- 2,000 a year, for a benchtop chiller with its bath above a machine room. This wall closes the room at the rear, bears the deck's rear end and lets 520 m³/h of cooling air out.
- Datum: bench level, middle of the cabinet's front; x right, y back, z up, in mm. Rear face at y 446.
- Base: top at z 28, M4 from below at x ±95, y 434. Its sides stand up to z 46, 303 apart inside.
- Deck: underside at z 418.5, M4 from above at x ±85, y 455. Its side skirts hang to z 338, 279 apart inside; its rear skirt has its inner face at y 463.5. Cable grommets 25 across pass it at x ±72, y 430.
- Drain valve: M12, collar 18, at x 60, z 190. Overflow barb: M16, collar 20, at x 92, z 183.
- Drip roof on the front face: M4 at x -42 and 30, z 270.
- Cables are tied at x ±72, z 290.
- Side panels: inner faces at x ±154.
- Load from the deck: 214 N, half the lifted machine.

Air and access shape this wall more than load does: 214 N on the (307 - 23 x 8) x 1.5 = 185 mm² left between its slots is only 1.2 MPa. The flanges work harder: when the machine is lifted, each foot screw pulls 107 N at 11 mm from the sheet, and some 30 mm of flange bends with it, at 107 x 11 / (30 x 1.5² / 6) = 105 MPa. Soft galvanised steel yields at 140 MPa or more, so this holds. It is galvanised steel, laser-cut and bent, with 20 mm flanges at the sides and foot that keep the thin sheet straight.

Sixty-two slots of 8 x 60 mm give 289 cm². At 520 m³/h the air leaves at 0.144 / 0.0289 = 5 m/s, slightly faster because the drip roof covers some slot ends. Seven places in the pattern stay closed, so that the drain valve and overflow barb have solid metal to clamp on.

From z 50 to 330 the wall is 307 mm wide. Above that it narrows to 194 mm and passes between the deck's skirts. The top flange points backward, because a forward one would lie under the cable grommets.

The foot and top flange have 5.4 mm holes for M4 clinch nuts. Pairs of 3 x 6 mm slots leave bridges for the cable ties.

The model, in CadQuery:

```python
"""Rear wall."""

import cadquery as cq

WIDTH = 310
BOTTOM = 25
SEAM = 0.5
SKIN, SHEET, PLATE = 1, 1.5, 2  # sheet thicknesses
BASE_Z = BOTTOM + SKIN
FLOOR = BASE_Z + PLATE
CHASSIS_X = WIDTH / 2 - SKIN - SEAM
DECK_Z = 420
REAR_WALL_Y = 446  # outer face
CLEAR_4 = 4.5
CLINCH = {3: (4.2, 6.3, 1.5), 4: (5.4, 7.9, 2), 6: (8.7, 11, 4)}  # hole, body, height
DRAIN_X = 60
DRAIN_Z = 190
OVERFLOW_AT = (92, 366)
OVERFLOW_Z = 183
GROMMET_X = 72
WALL_TIE_Z = 290

WALL_SCREWS = [(x, REAR_WALL_Y - 12) for x in (-95, 95)]
BACK_SCREWS = [(x, REAR_WALL_Y + 9) for x in (-85, 85)]
ROOF_SCREWS = [(x, 270) for x in (-42, 30)]

under, near = DECK_Z - SHEET, REAR_WALL_Y - SHEET
edge = REAR_WALL_Y - 20  # free edge of the foot and the flanks
r_in, r_out = SHEET, 2 * SHEET  # bend radii

panel = cq.Workplane("XY", origin=(0, near, FLOOR + 5)).box(
    2 * (CHASSIS_X - 5), SHEET, 333 - (FLOOR + 5), centered=(True, False, False)
)

flanks = (
    cq.Workplane("XY", origin=(0, 0, 50))
    .moveTo(-CHASSIS_X, edge)
    .lineTo(-CHASSIS_X, REAR_WALL_Y - r_out)
    .tangentArcPoint((r_out, r_out))
    .lineTo(CHASSIS_X - r_out, REAR_WALL_Y)
    .tangentArcPoint((r_out, -r_out))
    .lineTo(CHASSIS_X, edge)
    .lineTo(CHASSIS_X - SHEET, edge)
    .lineTo(CHASSIS_X - SHEET, near - r_in)
    .tangentArcPoint((-r_in, r_in))
    .lineTo(-CHASSIS_X + SHEET + r_in, near)
    .tangentArcPoint((-r_in, -r_in))
    .lineTo(-CHASSIS_X + SHEET, edge)
    .close()
    .extrude(280)
)

foot = (
    cq.Workplane("YZ", origin=(-115, 0, 0))
    .moveTo(near, 60)
    .lineTo(near, FLOOR + SHEET + r_in)
    .tangentArcPoint((-r_in, -r_in))
    .lineTo(edge, FLOOR + SHEET)
    .lineTo(edge, FLOOR)
    .lineTo(REAR_WALL_Y - r_out, FLOOR)
    .tangentArcPoint((r_out, r_out))
    .lineTo(REAR_WALL_Y, 60)
    .close()
    .extrude(230)
)

crown = (
    cq.Workplane("YZ", origin=(-97, 0, 0))
    .moveTo(near, 320)
    .lineTo(near, under - r_out)
    .tangentArcPoint((r_out, r_out))
    .lineTo(REAR_WALL_Y + 16, under)
    .lineTo(REAR_WALL_Y + 16, under - SHEET)
    .lineTo(REAR_WALL_Y + r_in, under - SHEET)
    .tangentArcPoint((-r_in, -r_in))
    .lineTo(REAR_WALL_Y, 320)
    .close()
    .extrude(194)
)

wall = panel.union(flanks).union(foot).union(crown)

slots = [
    (x, z)
    for x in range(-132, 133, 12)
    for z in (96, 162, 228)
    if not (
        DRAIN_X - 20 < x < OVERFLOW_AT[0] + 20 and z == 162
        or abs(x - DRAIN_X) < 6 and z == 228
    )
]
ties = [(x + dx, WALL_TIE_Z) for x in (-GROMMET_X, GROMMET_X) for dx in (-4, 4)]

wall = (
    wall.copyWorkplane(cq.Workplane("XZ", origin=(0, REAR_WALL_Y, 0)))
    .pushPoints(slots)
    .slot2D(60, 8, 90)  # air outlet
    .cutBlind(SHEET)
    .pushPoints(ties)
    .rect(3, 6)  # cable tie bridges
    .cutBlind(SHEET)
    .pushPoints([(DRAIN_X, DRAIN_Z)])
    .circle(12.2 / 2)
    .cutBlind(SHEET)
    .pushPoints([(OVERFLOW_AT[0], OVERFLOW_Z)])
    .circle(16.2 / 2)
    .cutBlind(SHEET)
    .pushPoints(ROOF_SCREWS)
    .circle(CLEAR_4 / 2)
    .cutBlind(SHEET)
)

# clinch nut holes in the foot and the head flange
for points, z in ((WALL_SCREWS, FLOOR), (BACK_SCREWS, under - SHEET)):
    wall = (
        wall.copyWorkplane(cq.Workplane("XY", origin=(0, 0, z)))
        .pushPoints(points)
        .circle(CLINCH[4][0] / 2)
        .cutBlind(SHEET)
    )

result = wall
```
